A robot's rocker has two side plates that carry a fixed wheel in front and a steered wheel behind. Design one that serves on either side; 80 a year. Positions are (y, z) from the pivot, y rearward.
- Pivot hub: spigot 28, three M5 screws on a 42 circle, one of them straight up.
- Front axle at (−221, −145): 12 in diameter with flats 10 apart, fitted from below and clamped by a nut. It gives 165 N upward, half the motor's 12 N m (30 peak) and, at a wheel radius of 95, the 63 N of drive that goes with it.
- Rear steering seat: M6 at (40, −11) and (124, −11), 440 N upward.
- Cross tie, M8, at (−221, 18); its screw also clamps a stop sleeve, 16 across, on the outer face.
- The steered wheel turns under the plate from y −13 rearward, its top at −50.
- Fixed ties lie 66 above the pivot; the rocker swings 4° each way.
- Room across: 14 outward from the inner face, including screw heads up to 3.3 high. The axle nut and the stop sleeve have openings of their own.

The axle's flats choose the material. Half of 12 N m on a flat 6.6 × 5 mm gives 6 × 6,000/(5 × 6.6²) = 165 MPa at its edge, too close to the yield of soft aluminium sheet. I use 5 mm S355. Torque peaks would exceed even that, and with 0.3 of play in the slot a slipping axle bears on its edges alone, where the rated torque too would dent the steel. So the axle nut's clamping must carry both. Tightened to 40 N m, it presses with 40,000/(0.2 × 12) = 16,700 N; at 0.15 friction on the axle's shoulder, mean radius 7.5 mm, that holds 19 N m against the peak's 15.

The cheek is laser-cut and flat, without countersinks, so one shape fits either side.

A bar runs from the pivot to both wheels, and a leg drops to the front axle. The slot there is 10.3 wide and open below, so the wheel comes out downward. The rear part stays at least 20 above the steered wheel.

Four 22 mm holes and a triangle in the leg save weight. At the hole nearest the pivot the bar is 44 high: 165 N × 164 mm, plus the motor's 6 N m, plus 63 N of drive × 141 mm, over 1,430 mm³, is 29 MPa.

The part in FreeCAD (millimetres):

```python
"""Rocker cheek, drawn in the robot's own y and z, with the floor at z = 0; the pivot is at (186, 240)."""

import math
import FreeCAD as App
import Part
from FreeCAD import Vector

BOTH = (-1, 1)
CLEAR = {3: 3.4, 4: 4.5, 5: 5.5, 6: 6.6, 8: 9, 10: 11}
WHEEL_R = 95
MIDDLE_Y = -35
REAR_Y = 268
AXLE_D = 12
AXLE_FLAT = 10
PIVOT_Y = 186
PIVOT_Z = 240
CHEEK_T = 5
STOP_Z = 258
ROCKER_SPIGOT = 28
ROCKER_PCD = 42
RING_H = 15
RING_Z = 206
SEAT_RECESS = 2
SEAT_SCREW_Y = 42
SEAT_SCREW_Z = 10
SEAT_Z = RING_Z + RING_H - SEAT_RECESS


def polar(diameter, angles):
    return [(diameter / 2 * math.cos(math.radians(a)), diameter / 2 * math.sin(math.radians(a))) for a in angles]


def circles(d, points):
    return [Part.makeCylinder(d / 2, CHEEK_T, Vector(x, y, 0)) for x, y in points]


def plate(edges):
    return Part.Face(Part.Wire(edges)).extrude(Vector(0, 0, CHEEK_T))


def rounded(points, radius):
    """A polygon with rounded corners."""
    corners = [Vector(x, y, 0) for x, y in points]
    arcs = []
    for i, p in enumerate(corners):
        u = (corners[i - 1] - p).normalize()
        v = (corners[(i + 1) % len(corners)] - p).normalize()
        half = u.getAngle(v) / 2
        reach = radius / math.tan(half)
        middle = (u + v).normalize() * (radius / math.sin(half) - radius)
        arcs.append((p + u * reach, p + middle, p + v * reach))
    edges = []
    for i, (start, middle, end) in enumerate(arcs):
        edges.append(Part.LineSegment(arcs[i - 1][2], start).toShape())
        edges.append(Part.Arc(start, middle, end).toShape())
    return plate(edges)


ROCKER_SCREWS = polar(ROCKER_PCD, (90, 210, 330))


def axle_slot():
    """Open below; its flanks take the flats of a hub motor's axle."""
    r = AXLE_D / 2 + 0.05
    w = (AXLE_FLAT + 0.3) / 2
    h = math.sqrt(r ** 2 - w ** 2)
    sides = Part.makePolygon([Vector(-w, h, 0), Vector(-w, -20, 0), Vector(w, -20, 0), Vector(w, h, 0)])
    top = Part.Arc(Vector(w, h, 0), Vector(0, r, 0), Vector(-w, h, 0)).toShape()
    return plate(sides.Edges + [top])


low = WHEEL_R - 15
cheek = rounded([(MIDDLE_Y - 16, low), (MIDDLE_Y + 16, low), (12, 207), (PIVOT_Y - 60, 214), (REAR_Y + 52, 214), (REAR_Y + 52, 240), (PIVOT_Y, 264),
                 (MIDDLE_Y + 40, 246), (MIDDLE_Y + 10, STOP_Z + 14), (MIDDLE_Y - 16, STOP_Z + 14), (MIDDLE_Y - 30, 200)], 5)
cheek = cheek.fuse(Part.makeCylinder(30, CHEEK_T, Vector(PIVOT_Y, PIVOT_Z, 0))).removeSplitter()

cuts = [rounded([(MIDDLE_Y + 1, 122), (-5, 200), (MIDDLE_Y - 16, 200)], 4)]
cuts.append(axle_slot().translated(Vector(MIDDLE_Y, WHEEL_R, 0)))
cuts += circles(ROCKER_SPIGOT + 0.2, [(PIVOT_Y, PIVOT_Z)])
cuts += circles(CLEAR[5], [(PIVOT_Y + a, PIVOT_Z + b) for a, b in ROCKER_SCREWS])
cuts += circles(CLEAR[6], [(REAR_Y + s * SEAT_SCREW_Y, SEAT_Z + SEAT_SCREW_Z) for s in BOTH])
cuts += circles(CLEAR[8], [(MIDDLE_Y, STOP_Z)])
cuts += circles(22, [(MIDDLE_Y + 50 + 38 * k, 228 + 3 * k) for k in range(4)])
cheek = cheek.cut(cuts).removeSplitter()

# Stand the plate up: x to y, y to z, thickness centred on x = 0
cheek.Placement = App.Placement(Vector(-CHEEK_T / 2, 0, 0), App.Rotation(Vector(1, 1, 1), 120))

result = cheek
Part.show(result)
```
